- Fixed cover at the tool end of a router spindle. It holds the front bearings in their housing and keeps fine dust and chips away from them.
- Datum: the housing's front face, distances forward.
- Housing: nose 70 mm across, bore 47 mm, four M4 tapped holes on a 58 mm circle.
- Bearing: its outer ring, 47 mm outside and 42 mm inside, ends at -2 mm. The seal inside it is sunk 0.3 mm below that end. The cover must clamp this ring and leave the inner ring and seal free.
- Locknut: turns inside the cover at 24,000 rpm. Its hub is 32 mm across from -2 to 3 mm, its flange 44 mm from 3 to 9 mm.
- Load: spiral cutters pull the shaft outwards. Take 300 N, the same as the plunge load.
- Nothing may stand more than 10 mm ahead of the datum, to leave room for a spanner.
- Volume: 2,000 a year.

The cover has to press on the bearing, so it must not touch the housing first. Its 46.9 mm spigot reaches the outer ring while 0.5 mm is still open under the flange. The spigot's end is relieved to 41 mm, 0.6 mm deep. Its rim still reaches 0.5 mm inside the outer ring's bore, but the seal there lies 0.3 mm lower, so only the outer ring is touched.

Inside, the bores follow the locknut with 0.3 mm of gap: 44.6 mm round the flange and 32.6 mm round the hub. Dust has to turn inwards behind the spinning flange to get further. A groove, 36 mm across and 1.5 mm wide, catches what passes.

Four M4 screws sit in counterbores 4.5 mm deep, which keeps their heads below the front face and leaves 4 mm of metal under them. An outward pull of 300 N is 75 N a screw.

It is turned from stainless 420 and drilled, with the clamping face ground so that it loads the ring evenly. The steel needs no coating, which would eat into the gaps.

CAD program (build123d, mm):

```python
"""Nose cover. z = 0 is its front face, 9 mm ahead of the housing's front face; z runs back toward the bearing."""

from math import cos, dist, radians, sin
from build123d import *

NOSE_D, STEP_L, NOSE_L = 70, 7, 16
NOSE_GAP = 0.5
EDGE_BREAK = 0.3  # at counterbores
FRONT_OD = 47
FRONT_AT = -5
LOCK_HUB_D, LOCK_FLANGE_D, LOCK_FLANGE_L, LABYRINTH_GAP = 32, 44, 6, 0.3
LOCK_L = NOSE_L + FRONT_AT
TRAP_D, TRAP_Z, TRAP_W = 36, 7.6, 1.5  # dust groove in the nose cover


def polar(r, angles):
    return [(r * cos(radians(a)), r * sin(radians(a))) for a in angles]


def circle_of(r, count, start=0):
    return polar(r, [start + i * 360 / count for i in range(count)])


M4_HOLE = (4.5, 8, 4.5)
NOSE_HOLES = circle_of(29, 4, 45)


def section(outside, inside):
    """Outside and inside of a turned piece as (diameter, z), front to rear. A third number chamfers that corner."""
    loop = outside + inside[::-1]
    corners = []
    for i, (d, z, *size) in enumerate(loop):
        ends = [(p, size[0] / dist((d / 2, z), (p[0] / 2, p[1]))) for p in (loop[i - 1], loop[(i + 1) % len(loop)]) if size]
        corners.append([(d + (p[0] - d) * t, z + (p[1] - z) * t) for p, t in ends] or [(d, z)])
    return sum(corners[:len(outside)], []), sum(corners[len(outside):], [])[::-1]


NOSE_T = NOSE_L - STEP_L - NOSE_GAP
RECESS_D, RECESS_L, THROAT_D = LOCK_FLANGE_D + 2 * LABYRINTH_GAP, LOCK_FLANGE_L + LABYRINTH_GAP, LOCK_HUB_D + 2 * LABYRINTH_GAP
NOSE_COVER = section([(NOSE_D, 0, 0.6), (NOSE_D, NOSE_T, 0.4), (FRONT_OD - 0.1, NOSE_T), (FRONT_OD - 0.1, LOCK_L, 0.3)],
                     [(RECESS_D, 0, 0.3), (RECESS_D, RECESS_L), (THROAT_D, RECESS_L), (THROAT_D, LOCK_L - 0.6), (FRONT_OD - 6, LOCK_L - 0.6), (FRONT_OD - 6, LOCK_L)])


def turned(outside, inside):
    with BuildPart() as piece:
        with BuildSketch(Plane.XZ):
            Polygon(*[(d / 2, z) for d, z in outside + inside[::-1]], align=None)
        revolve(axis=Axis.Z)
    return piece.part


def ring(d, bore, face, other_face=0):
    ends = sorted((face, other_face))
    return turned([(d, z) for z in ends], [(bore, z) for z in ends])


def front_face(places, z):
    return Locations(*[Pos(x, y, z) * Rot(180, 0, 0) for x, y in places])


with BuildPart() as cover:
    add(turned(*NOSE_COVER))
    add(ring(TRAP_D, 0, TRAP_Z, TRAP_Z + TRAP_W), mode=Mode.SUBTRACT)
    with front_face(NOSE_HOLES, 0):
        Hole(M4_HOLE[0] / 2)
        CounterSinkHole(M4_HOLE[1] / 2, M4_HOLE[1] / 2 + EDGE_BREAK, M4_HOLE[2], 90)

result = cover.part
```
